This piece closes the pole chambers of a four-pole 250 A switch and carries its steel mechanism in front. Datum: x across, y up from the middle, z forward from the mounting plate; poles at x ±17.5 and ±52.5 mm.

- Rear case half: joint at z 26, six 3.5 screws at x 0 and ±35, y ±43.5.
- Live load conductors bear at z 49; 2.9 screws from behind at y -43, 8 either side of each pole's middle.
- Upper arc chutes: 26.6 wide, y 25 to 49, up to z 42.9.
- Rotor: radius 16.9, axis y 0, z 26.
- Two 2 mm links pass forward at x 0 and 35, within 16.5 of y 0.
- Mechanism feet: z 63, at x -10 and 45, y 38.5 and -56.5, 2.9 screws; 370 N forward in all. Its plates reach back to z 45.6 above y -11, and z 51.4 below y -16.
- Front cover screws: x ±66, y -27.5, z 76.
- Mounting: four M4 screws pass through this piece at x ±35, y ±69.5, with their heads at z 70.
- Terminal covers: one 2 mm screw each, at x -8.5, y 74 and at x 8.5, y -74, z 77.5.
- Trip shaft: its paddle crosses x 45 at y -35.5 to -30.5 and stops on this piece at z 73.7.

Live copper lies behind this piece and the steel mechanism in front, so the deck between them decides its shape. It is BMC, pressed, because it faces the arcs. The deck is 2.2 mm thick and steps forward at the lower end, where the load conductors lie further forward than the chutes. On the slope of that step, close to the conductors' bends, it is only 1.7 mm thick.

The conductors' screws are live. They end in blind bosses, with 2.3 mm of material beyond their holes, so none can reach the mechanism.

The links need a way through. I run them in 3.1 mm slots inside the 7.8 mm pole walls, which leaves at least 2.3 mm toward each chamber. Separate bosses carry the mechanism's feet and the cover's screws. Grooves in the rear edges of the pole walls take tongues of the rear half. Chambers are cored from behind and pockets from the front, with 0.6° draft on the walls.

The model, in CadQuery:

```python
"""Middle housing."""

from math import cos, radians, sin, tan
import cadquery as cq

WIDTH = 140
HEIGHT = 160
HALF = WIDTH / 2
END = HEIGHT / 2
PITCH, DRAFT = 35, 0.6
POLES = [(k - 1.5) * PITCH for k in range(4)]
WALLS = [-PITCH, 0, PITCH]
FLOOR, SPLIT, CEILING, RIM = 3, 26, 43.4, 80  # levels; base and housing part at the rotor's axis
CHAMBER, LAP = 13.6, 67.6  # half widths of a pole's chamber and of the wall behind the side seams
SIDE_END, SIDE_FRONT, BAND = 75, 76, (3, 29)
SEAM = [(74.6, 57.5), (55, 57.5), (32, 36), (31.5, 31), (3, 31), (2.5, 27.5), (-8.5, 27.5), (-15.5, 41), (-74.8, 41)]
DECK_LOW, DECK_MID, CASE_SEAT, LOAD_BOSS = 45.6, 51.2, 52.5, 58.6  # the deck between poles and mechanism, and its screw bosses
DECK = [(END, DECK_LOW), (-12.6, DECK_LOW), (-17.6, DECK_MID), (-END, DECK_MID)]
TONGUES = [(19, 39), (48, 65), (-39, -19), (-65, -48)]  # overlap of the pole walls
FIN_START, FIN_END, FIN_TOP = 64.4, 81.2, 41  # on both sides of each terminal the base's walls rise above the bolts
CASE_SCREWS = [(x, v) for x in WALLS for v in (-43.5, 43.5)]
MOUNTS, MOUNT_HOLE, MOUNT_SEAT = [(x, v) for x in (-PITCH, PITCH) for v in (-69.5, 69.5)], 4.5, 70  # ISO 273 clearance for M4
COVER_END = 64.4
COVER_TAB = [(-2.5, SIDE_FRONT), (2, 70), (31, 70), (35, SIDE_FRONT)]
COVER_SCREWS = [(-66, -27.5), (66, -27.5)]
MECH = POLES[2]
CAP_SCREW = (-8.5, 74)
CAP_BOSS = 77.5
DOVETAIL_V = 77.7
DOVETAIL_L = 10
COVER_LUGS, LUG_HALF, LUG_BACK = [-62.5, 0, 62.5], 3, 78.5  # the front cover's upper edge hooks under the terminal cover
PAD = 19
LOAD_SCREW = 43
LOAD_SCREW_X = 8
LOAD_FRONT = 2 * SPLIT - FLOOR
CHUTE_V = 25
CHUTE_L = 24


def turned(x, y, angle):
    a = radians(angle)
    return cq.Vector(x * cos(a) - y * sin(a), x * sin(a) + y * cos(a), 0)


SEAT_R = 17.15
TRIP_PIVOT = cq.Vector(-48, 77.5, 0)
TRIP_SWING = 7
FOOT = 63
FOOT_X = 27.5
FEET = (38.5, -56.5)
PILOT = 2.4
FOOT_SCREWS = [(MECH + s * FOOT_X, v) for s in (-1, 1) for v in FEET]
LOAD_SCREWS = [(x + s * LOAD_SCREW_X, -LOAD_SCREW) for x in POLES for s in (-1, 1)]
LEVER_HALF = 1.7
PADDLE = (12.5, 17.5)


def block(x0, x1, y0, y1, z0, z1, r=0, angle=DRAFT):
    """A moulded block that has these sizes at z0 and tapers toward z1."""
    outline = cq.Sketch().rect(x1 - x0, y1 - y0)
    if r:
        outline = outline.vertices().fillet(r)
    part = cq.Workplane("XY").placeSketch(outline).extrude(abs(z1 - z0), taper=angle)
    if z1 < z0:
        part = part.rotate((0, 0, 0), (0, 1, 0), 180)
    return part.translate(((x0 + x1) / 2, (y0 + y1) / 2, z0))


def peg(d, z0, z1):
    return cq.Workplane("XY", origin=(0, 0, z0)).circle(d / 2).extrude(z1 - z0)


def across(corners, x0, x1):
    """An outline in y and z, drawn out along x."""
    return cq.Workplane("YZ", origin=(x0, 0, 0)).polyline(corners).close().extrude(x1 - x0)


def turning(profile):
    return cq.Workplane("XZ").polyline(profile).close().revolve(360, (0, 0, 0), (0, 1, 0))


def core_pin(d, z0, z1):
    """A deep moulded hole that narrows from z0 to d at z1."""
    return turning([(0, z0), (d / 2 + abs(z1 - z0) * tan(radians(DRAFT)), z0), (d / 2, z1), (0, z1)])


def each(xs):
    return [(x, 0) for x in xs]


def copies(part, places):
    """The part repeated at these places in x and y."""
    shape = part.val()
    return cq.Workplane(obj=cq.Compound.makeCompound([shape.moved(cq.Location(cq.Vector(x, y, 0))) for x, y in places]))


def both_ends(part):
    """The part and its copy turned half round the z axis."""
    return part.union(part.rotate((0, 0, 0), (0, 0, 1), 180))


def side_relief():
    """The sunk band, grooves and marks that run over the sides of base and housing."""
    low, high = BAND
    cuts = across([(33, 37.4), (37.5, 37.4), (59.5, 58), (55, 58)], HALF - 0.6, HALF + 1)
    cuts = cuts.union(across([(31, 70), (34, 70), (38, 76), (35, 76)], HALF - 1.5, HALF + 1))
    for v0, v1, d0, d1, deep in [(low, high, -1, 77, 0.8), (low, low + 2, 45, 77, 1.5), (high - 1.5, high, 44, 77, 1.5), (high, high + 2.5, 31, 39, 0.8),
                                 (low, high, -1, 2.5, 1.5), (31, 63, -1, 3.5, 0.6), (-45, -24, -1, 7, 0.3), (72, 76, 68, 77, 1.5),
                                 (-33, -31, 13, 17, 0.3), (-46, -44, 48, 53, 0.3)]:
        cuts = cuts.union(across([(v0, d0), (v1, d0), (v1, d1), (v0, d1)], HALF - deep, HALF + 1))
    return cuts.mirror("YZ", union=True)


def outer_fins(play=0):
    """The outer walls beside the terminals, which keep the case's seam away from them and end in the covers' grooves."""
    return (
        block(POLES[-1] + CHAMBER - 5 * play, LAP + 0.1 + play, FIN_START - play, FIN_END, SPLIT, FIN_TOP)
        .union(block(LAP - 1, LAP + 1, FIN_START - play, SIDE_END - 0.2, SPLIT, FIN_TOP))
        .mirror("YZ", union=True)
    )


def chute_fingers():
    """The ribs at the upper chutes' mouths run on past the seam and keep every plate in."""
    return copies(block(-1.25, 1.25, CHUTE_V - 2.25, CHUTE_V - 0.3, SPLIT, PAD + 1.5), each([x + s * 12 for x in POLES for s in (-1, 1)]))


def housing_room():
    """The mechanism's bay and the accessory pockets in front of the deck."""
    room = block(1.6 - LAP, LAP - 1.6, -62, 62, RIM, 40, 2)
    room = room.intersect(across([(END, RIM), *DECK, (-END, RIM)], -HALF, HALF))
    walls = each((MECH - FOOT_X, MECH + FOOT_X))  # pocket walls
    room = room.cut(copies(block(-1.2, 1.2, -51, -8, 44, RIM - 2), walls))
    room = room.cut(copies(block(-1.2, 1.2, FEET[0] + 5.5, 63, 44, RIM - 2), walls))
    rest = TRIP_PIVOT + turned(PADDLE[1], -LEVER_HALF, -TRIP_SWING)  # the trip shaft's paddle reaches into the right pocket, and stops on this notch
    room = room.union(block(-2, 2, PADDLE[0] - 1, PADDLE[1] + 1, RIM, rest.y).translate((MECH + FOOT_X, TRIP_PIVOT.x, 0)))
    # blind bosses for the load conductors' screws
    room = room.cut(copies(block(-LOAD_SCREW_X - 3.5, LOAD_SCREW_X + 3.5, -3.2, 3.2, 44, LOAD_BOSS, 2), [(x, -LOAD_SCREW) for x in POLES]))
    for places, top in ((FOOT_SCREWS, FOOT), (COVER_SCREWS, SIDE_FRONT)):
        room = room.cut(copies(block(-4, 4, -7, 7, 44, top, 2), places))
        room = room.union(copies(peg(PILOT, top - (8.3 if top == FOOT else 9.5), top), places))
    room = room.union(copies(block(-5, 5, -5, 5, RIM, SIDE_FRONT), COVER_SCREWS))
    room = room.union(copies(block(-5.3, 5.3, -5, 5, RIM, MOUNT_SEAT, angle=4), MOUNTS))
    room = room.union(copies(core_pin(MOUNT_HOLE, MOUNT_SEAT, FIN_TOP), MOUNTS))
    room = room.union(both_ends(block(CAP_SCREW[0] - 3.5, CAP_SCREW[0] + 4.5, CAP_SCREW[1] - 4, END + 1, RIM, CAP_BOSS)))
    return room.union(copies(block(-LUG_HALF - 0.3, LUG_HALF + 0.3, COVER_END - 5, COVER_END + 4, RIM, LUG_BACK - 0.2), each(COVER_LUGS)))


# a chamber and its two terminal wells
pole = block(-CHAMBER, CHAMBER, -END - 5, END + 5, SPLIT, RIM + 1).intersect(
    across([(90, SPLIT), (90, RIM + 1), (64.3, RIM + 1), (63.9, CEILING), (-12.9, CEILING), (-17.9, LOAD_FRONT), (-55.7, LOAD_FRONT),
            (-55.9, 30), (-58.2, 30), (-58.4, LOAD_FRONT), (-63.9, LOAD_FRONT), (-64.3, RIM + 1), (-90, RIM + 1), (-90, SPLIT)], -PITCH, PITCH)
)
# ribs that seat the upper chute
pole = pole.cut(copies(block(-2, 2, CHUTE_V - 2.5, CHUTE_V - 0.05, CEILING, SPLIT), each((-12.5, 12.5))))
pole = pole.cut(copies(block(-2, 2, CHUTE_V + CHUTE_L + 0.05, CHUTE_V + CHUTE_L + 2.5, CEILING, SPLIT), each((-12.5, 12.5))))

front = [(74.6, 74.5), (COVER_END, 74.5), (COVER_END, SIDE_FRONT)]
housing = across([*SEAM, *[(-v, d) for v, d in front], *COVER_TAB, *front[::-1]], -HALF, HALF)
housing = housing.union(across([(0.6 - END, SPLIT), (END - 0.6, SPLIT), (END, RIM), (-END, RIM)], -LAP, LAP))
housing = housing.cut(copies(pole, each(POLES)))
housing = housing.union(chute_fingers())
housing = housing.cut(both_ends(copies(block(-5, 5, FIN_START - 0.2, END + 1, SPLIT, FIN_TOP), each(WALLS))))
housing = housing.cut(both_ends(outer_fins(0.2)))
# lugs for the terminal covers' screws
housing = housing.union(both_ends(copies(block(-2.4, 5, -3, 3, CAP_BOSS, CAP_BOSS - 8), [CAP_SCREW])))
housing = housing.cut(both_ends(copies(peg(1.6, CAP_BOSS - 8, CAP_BOSS), [CAP_SCREW])))
housing = housing.cut(housing_room())
housing = housing.cut(side_relief())
for v0, v1 in TONGUES:
    housing = housing.cut(copies(block(-1.35, 1.35, v0 - 0.2, v1 + 0.2, SPLIT, SPLIT + 5.4), each(WALLS)))
housing = housing.cut(cq.Workplane("YZ", origin=(-1.5 * PITCH, 0, SPLIT)).circle(SEAT_R).extrude(3 * PITCH))
# slots for the lower links, walled off from the chambers
housing = housing.cut(copies(block(-1.55, 1.55, -16.8, 16.8, SPLIT, DECK_MID), each(WALLS[1:])))
# the way in for the terminal covers' catches
housing = housing.cut(both_ends(copies(block(-2.3, 2.3, DOVETAIL_V - 0.8, END + 1, FIN_TOP, FIN_TOP + DOVETAIL_L + 2), each(WALLS))))
housing = housing.cut(copies(peg(PILOT, LOAD_FRONT, LOAD_BOSS - 2.3), LOAD_SCREWS))
housing = housing.union(copies(block(-3.8, 3.8, -3.8, 3.8, DECK_LOW, CASE_SEAT, 3), CASE_SCREWS))
housing = housing.cut(copies(core_pin(3.9, SPLIT, CASE_SEAT), CASE_SCREWS))

result = housing
```
